Coolant must not get in where a motor's power socket is screwed onto its housing. Design the seal between the two. Positions are from the centre of the joint, x along the socket.
- Housing: a flat machined seat with a window 16 × 13 mm, corners R2.5, in the middle.
- Socket: flat base 34 × 16, corners R1.5. Nothing should show beyond it.
- Two round stops under the base, 4.4 across, at x = ±12. They land on the housing and hold base and seat 0.8 mm apart. The socket's screws pass through them and seal by their own threads.
- Oil and coolant, 40 °C ambient plus the motor's warmth; the motor is to reach IP65.
- 20,000 a year; fitted by hand.

The stops fix the gap at 0.8 mm, so the seal's free thickness sets its squeeze. A flat gasket of 1.0 mm is pressed by 0.2, a fifth, however hard the screws are tightened.

Nitrile rubber resists oil and coolant. It comes as sheet, and a steel-rule die cuts outline, window and holes.

The outline follows the socket's base, 34 × 16, and the window the housing's, so the rubber is as wide as the joint allows. It is narrowest along the window's long sides, at 1.5 mm. The holes are 4.6, which leaves 0.1 round each stop and 1.7 mm of rubber between hole and window. The stops also hold the gasket in place while the socket is screwed down.

CAD program (CadQuery, mm):

```python
"""Socket gasket."""

import cadquery as cq

WINDOW_W, WINDOW_L, WINDOW_R = 16, 13, 2.5
GASKET_T = 1
GASKET_HOLE = 4.6
SOCKET_W = 34
SOCKET_L = 16
SOCKET_R = 1.5
JACK_X = 12

window = (
    cq.Workplane("XY")
    .rect(WINDOW_W, WINDOW_L)
    .extrude(GASKET_T)
    .edges("|Z")
    .fillet(WINDOW_R)
)

gasket = (
    cq.Workplane("XY")
    .rect(SOCKET_W, SOCKET_L)
    .extrude(GASKET_T)
    .edges("|Z")
    .fillet(SOCKET_R)
    .cut(window)
)

jack_holes = (
    cq.Workplane("XY")
    .pushPoints([(-JACK_X, 0), (JACK_X, 0)])
    .circle(GASKET_HOLE / 2)
    .extrude(GASKET_T)
)

result = gasket.cut(jack_holes)
```
